- Four push keys behind the round display on top of a household robot.
- Datum: the display's centre, on the underside of the 2.8 mm thick top cover.
- Key windows: 15.6 by 7.6 mm with round corners, centred on a 42 mm radius at 13 and 39 degrees to either side of straight back, each turned to follow the circle.
- Under each window is a tactile switch, 6 by 6 mm, with a round 3.5 mm button. The button's top is 1.1 mm below the datum, the body's about 2.6 mm. It clicks after 0.25 mm.
- Free underside for mounting: from 51 to 63 mm behind the centre, and 32 mm to each side.
- Fingers press with a few newtons; keys must return by themselves and not rattle.
- Dust falls on it, and it is wiped with a damp cloth.
- 30,000 a year.

Four loose keys would need guides and springs. One ABS moulding does it all: a bar, 60 by 6 by 1.5 mm, is glued flat to the cover's underside, and each key hangs from it on a springy arm 3 mm wide and 1.2 mm thick.

The keys are 15 by 7 mm, 0.3 mm clear of their windows all round, and stand 1 mm proud so that a finger finds them. They are hollow, with 1.2 mm walls, so the tops hardly sink. A 2 mm pip inside each ends 0.25 mm above its switch; it is thicker than the top, and may leave a faint dimple there. A press takes up this gap and the switch's own 0.25 mm, and so moves the key about 0.5 mm.

The inner arms are the shorter, about 14 mm from key centre to bar. They strain by 0.5%, well within what ABS springs back from, and need about 0.55 N. The outer arms are 22 mm long and need less, so the inner keys feel slightly firmer.

CAD program (CadQuery, mm):

```python
"""Keypad. Four keys, each on a springy arm from one bar.

The brief's datum lies at (0, -74, 93.2); +y is backward and +z is up.
"""

import cadquery as cq

TOP = 96
BOARD = 1.6
DRAFT = 0.6
COVER_WALL = 2.8
DISPLAY_Z = 85.5
LENS_Y = -74
KEY_R = 42
KEY_ANGLES = (-39, -13, 13, 39)
KEY_SIZE = (15, 7)
KEY_SWITCH_H = 5
KEY_GAP = 0.25
KEY_SOLE, KEY_TOP, KEY_ARM, KEY_BAR_X, KEY_BAR_Y = 91.7, TOP + 1, (3, 1.2), 30, (-19, -13)

KEYS = [
    cq.Location((0, LENS_Y, 0), (0, 0, 1), angle) * cq.Location((0, KEY_R, 0))
    for angle in KEY_ANGLES
]
KEY_CENTRES = [key.toTuple()[0][:2] for key in KEYS]


def oblong(width, length, corner):
    return cq.Sketch().rect(width, length).vertices().fillet(corner)


def pad(sketch, start, end, y=0):
    """The sketch extruded from start to end on z, narrowing by the draft."""
    return cq.Workplane("XY", origin=(0, y, start)).placeSketch(sketch).extrude(end - start, taper=DRAFT)


width, thickness = KEY_ARM

keypad = pad(
    oblong(2 * KEY_BAR_X, KEY_BAR_Y[1] - KEY_BAR_Y[0], 1),
    KEY_SOLE,
    TOP - COVER_WALL,
    y=sum(KEY_BAR_Y) / 2,
)

# the thin arms, without draft
for x, y in KEY_CENTRES:
    arm = cq.Workplane("XY", origin=(x, y, KEY_SOLE)).box(
        width, KEY_BAR_Y[0] + 1 - y, thickness, centered=(True, False, False)
    )
    keypad = keypad.union(arm)

cap = pad(oblong(*KEY_SIZE, 2.7), KEY_SOLE, KEY_TOP)
hollow = pad(
    oblong(KEY_SIZE[0] - 2 * thickness, KEY_SIZE[1] - 2 * thickness, 1.5),
    KEY_SOLE,
    KEY_TOP - thickness,
)
plunger = pad(cq.Sketch().circle(1), KEY_TOP - thickness, DISPLAY_Z + BOARD + KEY_SWITCH_H + KEY_GAP)

for key in KEYS:
    keypad = (
        keypad.union(cq.Workplane(obj=cap.val().moved(key)))
        .cut(cq.Workplane(obj=hollow.val().moved(key)))
        .union(cq.Workplane(obj=plunger.val().moved(key)))
    )

result = keypad
```
